This is the leg of a 175 g two-legged walking robot, a cheap school kit that needs 6,000 legs a year. A 2 mm crank pin carries it and is the datum; the pin runs on a 13 mm radius round a shaft, and a fixed 2 mm rod 81 mm above that shaft must keep the leg upright while letting it slide and rock. The foot, a 2.5 mm plate, lies 46 mm below the pin, and the leg must not twist on it. A 2.5 mm thick brace stands in the inner corner between the two, with a 10 mm tab that enters the leg from 8 to 18 mm above the foot. In a step the whole weight, 1.7 N, acts 29 mm inboard of the leg; a jammed robot puts 6 N on the pin. Rooms may be damp, and pupils assemble it with a screwdriver.

The leg slides along the rod as the crank turns, so it needs one round hole and one long slot. Both come straight off a laser in 2.5 mm MDF.

The rod's centre moves between 81 - 13 = 68 and 81 + 13 = 94 mm from the pin. The slot runs from 66 to 107 mm. Hole and slot are 2.3 mm wide, 0.3 mm over the rod. Dry, on a floor that grips, the leg drags so much that a step asks over 0.04 N m of a motor whose working torque is 0.024 N m. So before the leg goes on, candle wax is rubbed into the slot and on both faces beside it and round the pin hole; a step then asks 0.02 to 0.025 N m at its worst, which leaves nothing to spare: the upper figure is 4% over the working torque, though the motor stalls only at 0.045 N m.

The leg is 18 mm wide. At the pin hole 15.7 mm is left, and the inboard weight bends it with 1.7 x 29 / (15.7 x 2.5²/6) = 3 MPa. The 6 N from a jam presses on the hole with 6 / (2 x 2.5) = 1.2 MPa.

At the ankle it flares to 30 mm, so that three tabs spread over that width stop it twisting on the foot. The middle tab's slit takes a screw from below; the outer tabs are slit too, but get no screw. A 10.2 x 2.7 mm slot, centred 13 mm above the foot, receives the brace.

The part in FreeCAD (millimetres):

```python
"""Leg."""

import math

import FreeCAD as App
import Part
from FreeCAD import Vector

T = 2.5
TAB_PLAY = 0.2
TAB_H = T - TAB_PLAY
TAB, LONG_TAB = 7.5, 10
SLIT_W, SLIT_L = 1.8, 8.5
PIVOT_D = 2.3
LEG_W, LEG_TOP, ANKLE = 18, 114.5, 46
GUIDE_FROM, GUIDE_TO = 66, 107  # the rod sweeps from 67 to 95
ANKLE_W, ANKLE_H, FLARE_W, FLARE_H = 30, 8.5, 25, 29
ANKLE_TAB, ANKLE_TAB_Y = 6.5, 11.75
BRACE_H = 18
BRACE_TAB_Z = BRACE_H - LONG_TAB / 2


def tab(shape, length, x):
    """Adds a tab at x under the ankle, pointing along -y, with a slit that can take a screw."""
    shape = shape.fuse(Part.makeBox(length, TAB_H, T, Vector(x - length / 2, -ANKLE - TAB_H, 0)))
    return shape.cut(Part.makeBox(SLIT_W, SLIT_L, T, Vector(x - SLIT_W / 2, -ANKLE - T, 0)))


def slot(shape, length, y):
    """Cuts the slot for a tab that runs along y, centred on (0, y)."""
    width, length = T + TAB_PLAY, length + TAB_PLAY
    return shape.cut(Part.makeBox(width, length, T, Vector(-width / 2, y - length / 2, 0)))


def radius_arc(start, end, radius):
    """The short arc between two points, bulging to the left of its chord."""
    chord = end - start
    sagitta = radius - math.sqrt(radius**2 - (chord.Length / 2) ** 2)
    left = Vector(-chord.y, chord.x, 0).normalize()
    return Part.Arc(start, (start + end) * 0.5 + left * sagitta, end).toShape()


step = ANKLE_H - ANKLE
cove = (ANKLE_W - FLARE_W) / 2
right = [
    Vector(ANKLE_W / 2, -ANKLE, 0),
    Vector(ANKLE_W / 2, step, 0),
    Vector(FLARE_W / 2, step + cove, 0),
    Vector(LEG_W / 2, FLARE_H - ANKLE, 0),
    Vector(LEG_W / 2, LEG_TOP - LEG_W / 2, 0),
]
left = [Vector(-p.x, p.y, 0) for p in right]
outline = Part.Wire([
    Part.makeLine(left[0], right[0]),
    Part.makeLine(right[0], right[1]),
    radius_arc(right[1], right[2], 2 * cove),
    radius_arc(right[2], right[3], 60),
    Part.makeLine(right[3], right[4]),
    Part.Arc(right[4], Vector(0, LEG_TOP, 0), left[4]).toShape(),
    Part.makeLine(left[4], left[3]),
    radius_arc(left[3], left[2], 60),
    radius_arc(left[2], left[1], 2 * cove),
    Part.makeLine(left[1], left[0]),
])
leg = Part.Face(outline).extrude(Vector(0, 0, T))

leg = tab(leg, TAB, 0)
for x in (-ANKLE_TAB_Y, ANKLE_TAB_Y):
    leg = tab(leg, ANKLE_TAB, x)
leg = slot(leg, LONG_TAB, BRACE_TAB_Z - ANKLE)
leg = leg.cut(Part.makeCylinder(PIVOT_D / 2, T))

r = PIVOT_D / 2
low, high = GUIDE_FROM + r, GUIDE_TO - r
guide = Part.Wire([
    Part.makeLine(Vector(r, low, 0), Vector(r, high, 0)),
    Part.Arc(Vector(r, high, 0), Vector(0, GUIDE_TO, 0), Vector(-r, high, 0)).toShape(),
    Part.makeLine(Vector(-r, high, 0), Vector(-r, low, 0)),
    Part.Arc(Vector(-r, low, 0), Vector(0, GUIDE_FROM, 0), Vector(r, low, 0)).toShape(),
])
leg = leg.cut(Part.Face(guide).extrude(Vector(0, 0, T)))

result = leg.removeSplitter()
Part.show(result)
```
